We need the roof of the left cabinet of a pallet stacker. It closes a welded 3 mm shell and carries the stack's side guides, about 35 kg, plus knocks from pallets.

Datum in mm: x outward from the bay side, y rearward from the front, z from the floor. The cabinet is 303 by 760. The shell's end faces follow (x, z) = (0, 898), (40, 955), (206, 955), (303, 858), with inner sides at y 3 and 757. At the front its entry face slants from (162, 0) to (0, 136). On the outer side the shell has upright lips 40 wide at both ends.

The guides bolt on at z 955 with M8 at (115, 80), (73, 160), (73, 437), (73, 714) and (130, 736). A side cover needs M6 screws at y 172 and 588, and hangs on 6 mm pins at y 100 and 660, all at z 840.

Dry hall; 150 a year.

The shell sets the profile, so the choice is how to make it with little welding. One 3 mm S235 sheet, laser cut and bent three times, gives the inner slope, the level seat, the outer slope and an upright lip. It is welded into the shell and powder coated with it.

The main part fits between the end faces, from y 3 to 757. The lip is shorter, y 41 to 719, because the shell's own lips fill the corners. It reaches down to z 820 and so takes the cover's upper screws and pins. The front edge is cut to the back of the slanted entry face.

The guides stand on the level seat, through five 9 mm holes for M8. The pins' openings are slots, 10 mm long and 6.6 mm high, so the cover still hangs if the pitch is a little out after welding. Pressed nuts for the two screws need 8.7 mm holes.

CAD program (CadQuery, mm):

```python
"""Left top. It is drawn with x outward and mirrored at the end, so outward is -x in the finished part; y and z are as in the brief.
The openings for a keypad, stop button and cable gland are for the right cabinet's roof only, and aren't cut here."""

import math
import cadquery as cq


def sin(angle):
    return math.sin(math.radians(angle))


def cos(angle):
    return math.cos(math.radians(angle))


def tan(angle):
    return math.tan(math.radians(angle))


def turned(angle, x, y=0, about=(0, 0)):
    return about[0] + x * cos(angle) - y * sin(angle), about[1] + x * sin(angle) + y * cos(angle)


WIDTH = 1450
BAY = 840
CLEAR = {3: 3.4, 4: 4.5, 5: 5.5, 6: 6.6, 8: 9, 10: 11}  # clearance holes
CLINCH = {5: (6.4, 8.7, 2), 6: (8.7, 11, 4)}  # self-clinching nuts: hole, body, height
WALL, WALL_R = 3, 3
COVER_T = 2
DEPTH = (WIDTH - BAY) / 2 - COVER_T
LENGTH, HEIGHT = 760, 955
FLARE = 40  # entry face and guide flare, from the front face
ENTRY_X = 162
SHOULDER, SLOPE = 858, 45
CREST_X = DEPTH - (HEIGHT - SHOULDER) / tan(SLOPE)
INNER_SHOULDER, GUIDE_X = 898, 40
LIP = 40  # the frame that the cover lies on
COVER_SCREWS = [(y, z) for y in (22, LENGTH - 22) for z in (144, 730)] + [(y, 840) for y in (172, LENGTH - 172)]
COVER_PINS, COVER_PIN_SLOT = [(y, 840) for y in (100, LENGTH - 100)], 10  # the cover hangs on these while its screws are out
GUIDE_Y = (ENTRY_X - GUIDE_X) * tan(FLARE)
GUIDE_L = LENGTH - GUIDE_Y
GUIDE_BOLTS = [turned(-FLARE, 72, 31), *[(33, 58 + k * 277) for k in range(3)], (90, GUIDE_L - 24)]


def folded(points, t, r):
    """Section of a sheet, t thick and bent with r inside, that lies to the right of the line through points."""
    line = [cq.Vector(*p) for p in points]
    ways = [(b - a).normalized() for a, b in zip(line, line[1:])]
    right = [cq.Vector(w.y, -w.x) for w in ways]
    back = [p + (a + b) * (t / (1 + a.dot(b))) for p, a, b in zip(line, right[:1] + right, right + right[-1:])]
    section = cq.Sketch().polygon([*back, *line[::-1], back[0]])
    for k in range(1, len(line) - 1):
        outer, inner = (line[k], back[k]) if ways[k - 1].cross(ways[k]).z < 0 else (back[k], line[k])
        section = section.vertices(cq.selectors.NearestToPointSelector(inner.toTuple())).fillet(r).reset()
        section = section.vertices(cq.selectors.NearestToPointSelector(outer.toTuple())).fillet(r + t).reset()
    return section


lean = math.degrees(math.atan2(HEIGHT - INNER_SHOULDER, GUIDE_X))
setback = (WALL + WALL_R) * tan(lean / 2)
ridge = [(0, INNER_SHOULDER), (GUIDE_X, HEIGHT), (CREST_X, HEIGHT)]
inside = lambda x: (x, (ENTRY_X - x) * tan(FLARE) + WALL / cos(FLARE))  # the entry face's back
bend_y = inside(GUIDE_X - setback * cos(lean))[1]

roof = (
    cq.Workplane("XZ", origin=(0, WALL, 0))
    .placeSketch(folded([*ridge, turned(-SLOPE, -3, 0, (DEPTH, SHOULDER))], WALL, WALL_R))
    .extrude(-(LENGTH - 2 * WALL))
)
lip = (
    cq.Workplane("XZ", origin=(0, LIP + 1, 0))
    .placeSketch(folded([turned(-SLOPE, -20, 0, (DEPTH, SHOULDER)), (DEPTH, SHOULDER), (DEPTH, SHOULDER - LIP + 2)], WALL, WALL_R))
    .extrude(-(LENGTH - 2 * LIP - 2))
)
entry = (
    cq.Workplane("XY")
    .polyline([(-1, 0), (ENTRY_X + 6, 0), (ENTRY_X + 6, WALL), inside(ENTRY_X - 3), inside(GUIDE_X + 10), (GUIDE_X + setback, bend_y), (-1, bend_y)])
    .close()
    .extrude(HEIGHT)
)
inner_slope = cq.Plane(origin=(0, 0, INNER_SHOULDER), xDir=(cos(lean), 0, sin(lean)), normal=(-sin(lean), 0, cos(lean)))
entry_slope = (
    cq.Workplane(inner_slope)
    .polyline([(0, bend_y), (GUIDE_X / cos(lean) - setback, bend_y), inside(0)])
    .close()
    .extrude(-WALL)
)
guide_holes = (
    cq.Workplane("XY", origin=(GUIDE_X, GUIDE_Y, HEIGHT))
    .pushPoints(GUIDE_BOLTS)
    .circle(CLEAR[8] / 2)
    .extrude(-WALL)
)
cover_holes = (
    cq.Workplane("YZ", origin=(DEPTH, 0, 0))
    .pushPoints([s for s in COVER_SCREWS if s[1] > SHOULDER - LIP])
    .circle(CLINCH[6][0] / 2)
    .extrude(-WALL)
)
pin_slots = (
    cq.Workplane("YZ", origin=(DEPTH, 0, 0))
    .pushPoints(COVER_PINS)
    .slot2D(COVER_PIN_SLOT, CLEAR[6])
    .extrude(-WALL)
)

top = (
    roof.union(lip)
    .cut(entry)
    .cut(entry_slope)
    .cut(guide_holes)
    .cut(cover_holes)
    .cut(pin_slots)
)

result = top.mirror("YZ")
```
